A gantry's upright carriage plate, 120 mm wide and 12 mm thick, carries a forward arm, and this part is the level seat between them. Let x run forward from the plate's face. The plate sends two M6 screws forward, 50 mm apart, into the part. The arm, a 40 mm square tube, hangs below from x = 40 mm onward. A 15 mm upright gusset stands on top, 200 mm long, and three M6 screws rise through arm and part into it at x = 65, 122.5 and 180 mm. The arm is located by 6 mm dowels at x = 80 and 195 mm. The gusset takes the vertical bending; for a hard sideways stop, allow 100 N m on the root. One is needed per machine, ten machines a year.

Vertical bending goes to the gusset, so this part mainly has to resist sideways swing. That calls for width at the root: 110 mm, within the carriage plate's 120, tapering to 80 mm at the tip, where the moment is smaller.

It is cut from 12 mm 6061 plate and milled round its edge. At the root, 100 N m makes 4 MPa. The screws matter more. About the root's far corner, one has a lever of 80 mm and would take up to 1.25 kN, so their blind threads are 15 mm deep.

The 12 mm thickness gives an M6 thread in the edge 3 mm of metal on each side, and holds a pressed dowel over 12 mm.

The length of 205 mm puts 7 mm of metal beyond the front dowel hole. Both dowel holes are reamed tight, so the dowels stay here when the arm comes off.

The model, in build123d:

```python
"""Shelf."""

from dataclasses import dataclass
from build123d import *

UP, DOWN = (0, 0, 1), (0, 0, -1)
PLUS_X = (1, 0, 0)
PITCH = {3: 0.5, 4: 0.7, 5: 0.8, 6: 1, 8: 1.25, 14: 1.5, 20: 1.5}  # M14 and M20 are fine threads
TAP_DRILL = {3: 2.5, 4: 3.3, 5: 4.2, 6: 5, 8: 6.8, 14: 12.5, 20: 18.5}
CLEAR = {3: 3.4, 4: 4.5, 5: 5.5, 6: 6.6, 8: 9}
CONE_HEAD = {4: 9, 6: 13.4}
SINK = {6: 11, 8: 15}
DOWEL_D = 6
DOWEL_IN = 12
DOWEL_FIT = 0.02


def grid(xs, ys, z):
    return [(x, y, z) for y in ys for x in xs]


def pair(apart, middle=0):
    return middle - apart / 2, middle + apart / 2


SHELF_L = 205
SHELF_ROOT = 110
SHELF_TIP = 80
SHELF_T = 12
SHELF_PITCH = 50
ARM_SCREWS = (65, 122.5, 180)
ARM_DOWELS = (80, 195)


@dataclass(frozen=True)
class Holes:
    """Like holes that enter at the given points. A blind thread is drilled three pitches deeper, a blind reamed hole 2."""
    d: float
    points: list
    depth: float
    way: tuple = DOWN
    tapped: bool = False
    blind: bool = False
    reamed: bool = False
    sink: tuple = None  # counterbore: diameter, depth
    cone: float = 0  # countersink
    slot: float = 0  # a slot's overall length, along x

    @property
    def drill(self):
        return TAP_DRILL[self.d] if self.tapped else round(self.d - 0.2, 1) if self.reamed else self.d

    @property
    def drill_depth(self):
        return self.depth + (0 if not self.blind else 3 * PITCH[self.d] if self.tapped else 2)


def tapped(d, points, depth, way=DOWN, blind=False):
    return Holes(d, points, depth, way, tapped=True, blind=blind)


def clear(d, points, depth, way=DOWN, sink=0, cone=False):
    return Holes(CLEAR[d], points, depth, way, sink=(SINK[d], sink) if sink else None, cone=CONE_HEAD[d] if cone else 0)


def dowelled(points, depth=0, way=DOWN, tight=False):
    """Reamed for a dowel: through the given depth, or else blind."""
    return Holes(round(DOWEL_D + (-DOWEL_FIT if tight else DOWEL_FIT), 2), points, depth or DOWEL_IN + 1, way, blind=not depth, reamed=True)


def facing(point, way):
    return Plane(origin=point, z_dir=way).location


def cut_holes(*sets):
    """Cuts sets of holes in the part that is being built."""
    for holes in sets:
        if holes.slot:
            with BuildSketch(*[Plane(point, x_dir=PLUS_X, z_dir=holes.way) for point in holes.points]) as slots:
                SlotOverall(holes.slot, holes.d)
            extrude(slots.sketch, amount=holes.depth, dir=holes.way, mode=Mode.SUBTRACT)
            continue
        r = holes.d / 2
        outline = [(0, 0), (r, 0)]
        if holes.sink:
            outline = [(0, 0), (holes.sink[0] / 2, 0), (holes.sink[0] / 2, holes.sink[1]), (r, holes.sink[1])]
        if holes.cone:
            outline = [(0, 0), (holes.cone / 2, 0), (r, holes.cone / 2 - r)]
        outline.append((r, holes.depth))
        if holes.blind:
            core = holes.drill / 2
            outline += [(core, holes.depth), (core, holes.drill_depth), (0, holes.drill_depth)]
        else:
            outline.append((0, holes.depth))
        cutter = turned(outline)
        with Locations(*[facing(point, holes.way) for point in holes.points]):
            add(cutter, mode=Mode.SUBTRACT)


def turned(outline):
    """The solid that an outline of (radius, z) sweeps about z."""
    with BuildPart() as solid:
        with BuildSketch(Plane.XZ):
            with BuildLine():
                Polyline(*outline, close=True)
            make_face()
        revolve(axis=Axis.Z)
    return solid.part


SHELF_HOLES = [clear(6, grid(ARM_SCREWS, [0], SHELF_T), SHELF_T), tapped(6, grid([0], pair(SHELF_PITCH), SHELF_T / 2), 15, PLUS_X, blind=True),
               dowelled(grid(ARM_DOWELS, [0], SHELF_T), SHELF_T, tight=True)]
outline = [(0, -SHELF_ROOT / 2), (SHELF_L, -SHELF_TIP / 2), (SHELF_L, SHELF_TIP / 2), (0, SHELF_ROOT / 2)]
t = SHELF_T
holes = SHELF_HOLES
r = 3
z = 0

with BuildPart() as solid:
    with BuildSketch(Plane.XY.offset(z)) as sketch:
        Polygon(*outline, align=None)
        if r:
            fillet(sketch.vertices(), r)
    extrude(amount=t, dir=UP)
    cut_holes(*holes)

result = solid.part
```
